Cooling water leaves a vacuum pump here, and the user screws a G1/8 fitting into this piece.

1. A copper tube, 6 mm outside, brings the water. It leaves a 25 mm stainless pipe at a tangent. Take as datum the point on the tube's axis nearest the pipe's axis: the pipe crosses there at right angles, 15.65 mm to one side, and the tube ends 11 mm further on.
2. The G1/8 port is in line with the tube.
3. The piece is fixed to the pipe as well as to the tube, so that tightening a fitting does not twist the tube. It must also take a second spanner.
4. Water at up to 6 bar, 1 L/min.
5. It is fitted after pipe and tube are in place, and must stay watertight for good.
6. 200 a year.

Tightening torque must go into the pipe or a spanner, never into a 6 mm copper tube. A square block does this: 20 x 20 mm brass bar, 25 long, milled, drilled and tapped. Brass taps cleanly and silver-brazes to both copper and stainless. The 20 mm flats take the second spanner.

The block starts 5 mm past the datum, where the pipe still bulges into its space. One edge is therefore hollowed to a 25.1 mm diameter, so the block lies on the pipe with 0.05 mm for braze. The hollow leaves 1.1 mm of metal beside the tube's hole, which is the thinnest place.

The tube enters a 6.1 mm hole by 6 mm. From the other end the G1/8 thread runs 11 mm deep. Its drill goes 3 mm further, so the tap has room to run out.

CAD program (FreeCAD, mm):

```python
"""Outlet socket. Hollowed at one edge to lie on the pipe, here called the arm; its flats take a second spanner.

The origin is on the tube's axis at the block's tube end, 5 mm past the datum; z runs to the port, and the pipe lies on the +Y side.
"""

import FreeCAD as App
import Part
from FreeCAD import Vector

ARM_D = 25
THIN_D = 6
ARM_COIL_R = (ARM_D + THIN_D) / 2 + 0.15
GAS = 9.73
GAS_DRILL = 8.8
BRAZE = 0.05
OUTLET_W, OUTLET_L, OUTLET_START, OUTLET_TAP = 20, 25, 5, 11  # square block, brazed to the arm


def rod(d, z0, z1):
    return Part.makeCylinder(d / 2, z1 - z0, Vector(0, 0, z0))


def drilled(d, z, length):
    tip = Part.makeCone(0, d / 2, 0.3 * d, Vector(0, 0, z - 0.3 * d))
    return rod(d, z, z + length).fuse(tip)


AHEAD = Vector(1, 0, 0)

part = Part.makeBox(OUTLET_W, OUTLET_W, OUTLET_L, Vector(-OUTLET_W / 2, -OUTLET_W / 2, 0))
arm = Part.makeCylinder(ARM_D / 2 + BRAZE, 2 * OUTLET_W,
                        Vector(-OUTLET_W, ARM_COIL_R, -OUTLET_START), AHEAD)
part = part.cut(arm)
part = part.cut(rod(GAS, OUTLET_L - OUTLET_TAP, OUTLET_L))
part = part.cut(drilled(GAS_DRILL, OUTLET_L - OUTLET_TAP - 3, OUTLET_L))
part = part.cut(rod(THIN_D + 0.1, 0, OUTLET_L))

result = part.removeSplitter()
Part.show(result)
```
